We need the body of a magazine that lets go of one core at a time. Cores are 20 mm in diameter and 20 mm high. The datum is the drop axis, with z = 0 on the shelf that carries the body.

- Above, a clear tube of 26 mm outside and 21 mm inside holds the stock and must come off for cleaning.
- The shelf has a 27 mm hole on the axis and takes M4 screws from below at x -18, y ±18.
- Two 9 mm pins come in along +y at z 15 and 45. The lower one is the gate; the upper one clamps the second core with 100 N.
- Two M12 sensors look along -x at z 29 and 66 from 12.5 mm off the axis. They must see nothing when no core is there.
- The core lands in a cup whose rim is at z -51.4. Once seated, its top is at z -43.4, and the cup then turns away.

150 a year, indoors.

A core that falls free for 50 mm can tumble, so the body guides it almost all the way. A round spout, 26 mm outside, goes down through the shelf to z -40.35. That is 3 mm above a seated core, so the cup can turn. A core entering the cup still has about 9 mm of its length in the spout.

One 21 mm bore runs from top to bottom, the same as the tube's, so there is no step to catch an edge. The tube stands in a 26.2 mm socket, 16 mm deep, and a set screw through a side hole steadies it.

The block is 50 x 50 x 92 mm. Its 14.5 mm walls guide the sensors and leave them 2 mm short of the bore. Opposite each one, a 10 mm hole lets it look out, so it can't mistake the far wall for a core. The pins have 11 mm holes, 1 mm clear all round.

It is milled from 6061 square bar: bore and socket from above, spout from below, cross holes in a jig.

The model, in build123d:

```python
"""Core block."""

from functools import cache
from build123d import *

X, Y, Z = Vector(1, 0, 0), Vector(0, 1, 0), Vector(0, 0, 1)
CUT = Mode.SUBTRACT


def both(size, middle=0):
    return (middle - size, middle + size)


def level(spots, z):
    return [(x, y, z) for x, y in spots]


PLATE = 6.35
PITCH = {3: 0.5, 4: 0.7, 5: 0.8, 6: 1, 8: 1.25, 10: 1.5, 12: 1}
CORE = {3: 2.5, 4: 3.3, 5: 4.2, 6: 5, 8: 6.8, 10: 8.5, 12: 11}
LEAD_IN = 0.5
NEST, WORK, CORE_PIECE, WORK_BORE = 185, (32, 30), (20, 20), (20.4, 12)  # level of all nests; diameter and height
BRACKET_HOLES = (15, 45)
CORE_Z = NEST + WORK[1] - WORK_BORE[1]
MID_Z = 260
CORE_BLOCK = (50, 92)
CORE_TUBE = (26, 2.5, 100)
CORE_BORE, CORE_SOCKET = CORE_TUBE[0] - 2 * CORE_TUBE[1], 16  # the tube stands on the socket's floor
SPOUT = MID_Z + PLATE - CORE_Z - CORE_PIECE[1] - 3  # it ends 3 over a core in its cup
CORE_SCREWS, CORE_EYES, PIN_D = [(-18, -18), (-18, 18)], (29, 66), 9  # the probes watch the first and the third core


def aim(at, z, x=None):
    """A place at a point, with its z along a direction."""
    z = Vector(z)
    return Location(Plane(Vector(at), x_dir=Vector(x) if x else Y if abs(z.X) > 0.9 else X, z_dir=z))


def block(x, y, z, mode=Mode.ADD, r=0):
    """A block between pairs of coordinates; r rounds its upright edges."""
    with BuildSketch(Plane.XY.offset(min(z))) as outline:
        with Locations((sum(x) / 2, sum(y) / 2)):
            size = abs(x[1] - x[0]), abs(y[1] - y[0])
            RectangleRounded(*size, r) if r else Rectangle(*size)
    extrude(outline.sketch, abs(z[1] - z[0]), dir=Z, mode=mode)


def rods(d, spots, way, length, mode=Mode.ADD):
    with Locations(*[aim(at, way) for at in spots]):
        Cylinder(d / 2, length, align=(Align.CENTER, Align.CENTER, Align.MIN), mode=mode)


def drill(d, spots, way, depth):
    rods(d, spots, way, depth, CUT)


def seat(d, spots, way, depth):
    """Bores with a lead-in."""
    drill(d, spots, way, depth)
    with Locations(*[aim(at, way) for at in spots]):
        Cone(d / 2 + LEAD_IN, d / 2, LEAD_IN, align=(Align.CENTER, Align.CENTER, Align.MIN), mode=CUT)


def tap(d, spots, way, depth):
    """Blind threads, drilled three pitches deeper."""
    drill(d, spots, way, depth)
    drill(CORE[d], spots, way, depth + 3 * PITCH[d])


@cache
def make_core_block():
    """Guides the cores past the two pins and down its spout. Each probe looks out through a hole in the far wall when no core is there."""
    side, height = CORE_BLOCK
    with BuildPart() as holder:
        block(both(side / 2), both(side / 2), (0, height))
        rods(CORE_TUBE[0], [(0, 0, 0)], -Z, SPOUT)
        drill(CORE_BORE, [(0, 0, height)], -Z, height + SPOUT)
        seat(CORE_TUBE[0] + 0.2, [(0, 0, height)], -Z, CORE_SOCKET)
        drill(PIN_D + 2, [(0, -side / 2, z) for z in BRACKET_HOLES], Y, side / 2)
        drill(12, [(side / 2, 0, z) for z in CORE_EYES], -X, side / 2)
        drill(10, [(-side / 2, 0, z) for z in CORE_EYES], X, side / 2)
        drill(4, [(0, side / 2, height - CORE_SOCKET / 2)], -Y, side / 2)
        tap(4, level(CORE_SCREWS, 0), Z, 11)
    return holder.part


result = make_core_block()
```
